Two parallel shafts in a robot's wrist are pushed outwards by their bevel gears. Something has to keep their bearings, and a fixed pin between them, in the gear case.

Datum: the case's floor, with the first shaft's axis as origin, x toward the second.
- Shafts at x = 0 and 112. Their bearings, 32 mm outside, end flush with the floor. A gear hub of 23 mm turns through each.
- Pin at x = 56: 24 mm across up to the floor, 19 mm above it.
- Spur gears, 60 mm over the tips, turn on all three axes from 4 mm above the floor.
- M5 threads in the floor at x = 28 and 84, z = ±23.
- The pocket reaches from x = −46 to 144 and z = ±46.

Each shaft pushes with about 300 N at peak. The room is full of grease. 400 a year.

Only 4 mm lie between floor and gears, so the retainer is a single flat sheet, 3 mm thick. That leaves 1 mm under the teeth. Laser-cut DC01 is stiff enough, since each 300 N push lands close to two of the four screws. Blackening suits a part that lives in grease, where paint could flake into the gears.

The shaft holes are 27 mm. They clear the turning hubs by 2 mm and still cover the outer 2.5 mm of each bearing, which is its standing ring. The middle hole is 20 mm. It passes the pin's 19 mm neck and holds down its 24 mm shoulder.

The outline is 164 by 58 mm with nearly round ends, well inside the pocket.

The 5.5 mm screw holes lie 36 mm from the nearest axes. M5 heads are taller than the gap, but there they pass the gears' tips by 2 mm.

The part in build123d (millimetres):

```python
"""Wrist bearing plate. Holds both cross shafts against their bevel gears' thrust, and the idler's pin.

The first shaft's axis is the y axis, and the case's floor lies at y = 68.
"""

import math
from collections import namedtuple
from build123d import *

def grid(us, vs):
    return [(u, v) for u in us for v in vs]


def oblong(u0, u1, v0, v1, r=0):
    return [(u0, v0, r), (u1, v0, r), (u1, v1, r), (u0, v1, r)]


GRIP = 0.02  # on a shaft that is pressed in
K5 = 0.01  # on the 15 shafts, whose bearings bear no more
SHEET = 3
CLEAR = {3: 3.4, 4: 4.5, 5: 5.5, 6: 6.6, 8: 9, 10: 11, 12: 13.5, 16: 17.5, 20: 22}
Teeth = namedtuple("Teeth", "module count start end")
SPUR = Teeth(2, 28, 72, 86)
IDLER_X = SPUR.module * SPUR.count
CROSS_X = 2 * IDLER_X
SIDE_FLOOR = 68
SIDE_TOP = 92
IDLER_PIN = [(24 + GRIP, 56, SIDE_FLOOR), (19, SIDE_FLOOR, 75), (15 + K5, 75, 87)]
SIDE_RETAINER, SIDE_RETAINER_SCREWS = oblong(-26, CROSS_X + 26, -29, 29, 28), grid((IDLER_X / 2, 1.5 * IDLER_X), (-23, 23))
ADD = Mode.ADD
CUT = Mode.SUBTRACT
WAY = {"X": Vector(1, 0, 0), "Y": Vector(0, 1, 0), "Z": Vector(0, 0, 1)}
ORIGIN = [(0, 0)]


def point(axis, at, t):
    return Vector({"X": (t, at[0], at[1]), "Y": (at[0], t, at[1]), "Z": (at[0], at[1], t)}[axis])


def plane(axis, at=(0, 0), t=0.0, way=1):
    """The plane across an axis at t, looking along it (way 1) or back (-1)."""
    return Plane(point(axis, at, t), x_dir=WAY["Y" if axis == "X" else "X"], z_dir=WAY[axis] * way)


def corners(outline):
    """Each corner as the start, middle and end of its arc; a sharp one three times the same."""
    found = []
    for before, here, after in zip(outline[-1:] + outline[:-1], outline, outline[1:] + outline[:1]):
        p, r = Vector(*here[:2]), here[2] if len(here) > 2 else 0
        a, b = (Vector(*before[:2]) - p).normalized(), (Vector(*after[:2]) - p).normalized()
        half = math.acos(max(-1, min(1, a.dot(b)))) / 2
        found.append((p + a * (r / math.tan(half)), p + (a + b).normalized() * (r / math.sin(half) - r), p + b * (r / math.tan(half))) if r else (p, p, p))
    return found


def sketch(outline, place):
    """The face within an outline; place turns (u, v) into a point."""
    arcs, edges = [[place((p.X, p.Y)) for p in arc] for arc in corners(outline)], []
    for (start, middle, end), following in zip(arcs, arcs[1:] + arcs[:1]):
        if (end - start).length > 1e-6:
            edges.append(Edge.make_three_point_arc(start, middle, end))
        if (following[0] - end).length > 1e-6:
            edges.append(Edge.make_line(end, following[0]))
    return Face(Wire(edges))


def prism(axis, outline, start, end, mode=ADD, draft=0, edge=0, both=False):
    """An outline extruded from start to end, narrowing by its draft, with its far edge (or both) rounded."""
    way = WAY[axis] * math.copysign(1, end - start)
    face = sketch(outline, lambda p: point(axis, p, start))
    if face.normal_at().dot(way) < 0:
        face = sketch(outline[::-1], lambda p: point(axis, p, start))
    with BuildPart() as block:
        extrude(face, abs(end - start), taper=draft)
        if edge:
            rims = block.edges().group_by(Axis((0, 0, 0), way))
            fillet(rims[-1] + rims[0] if both else rims[-1], edge)
    add(block.part, mode=mode)


def rod(axis, d, start, end, places=ORIGIN, mode=ADD):
    with Locations(*[plane(axis, at, (start + end) / 2).location for at in places]):
        Cylinder(d / 2, abs(end - start), mode=mode)


def holes(axis, d, start, end, places=ORIGIN):
    rod(axis, d, start, end, places, CUT)


CROSS_SHAFTS = [(0, 0), (CROSS_X, 0)]

with BuildPart() as plate:
    prism("Y", SIDE_RETAINER, SIDE_FLOOR, SIDE_FLOOR + SHEET)
    holes("Y", 27, SIDE_FLOOR, SIDE_TOP, CROSS_SHAFTS)
    holes("Y", IDLER_PIN[1][0] + 1, SIDE_FLOOR, SIDE_TOP, [(IDLER_X, 0)])
    holes("Y", CLEAR[5], SIDE_FLOOR, SIDE_TOP, SIDE_RETAINER_SCREWS)

result = plate.part
```
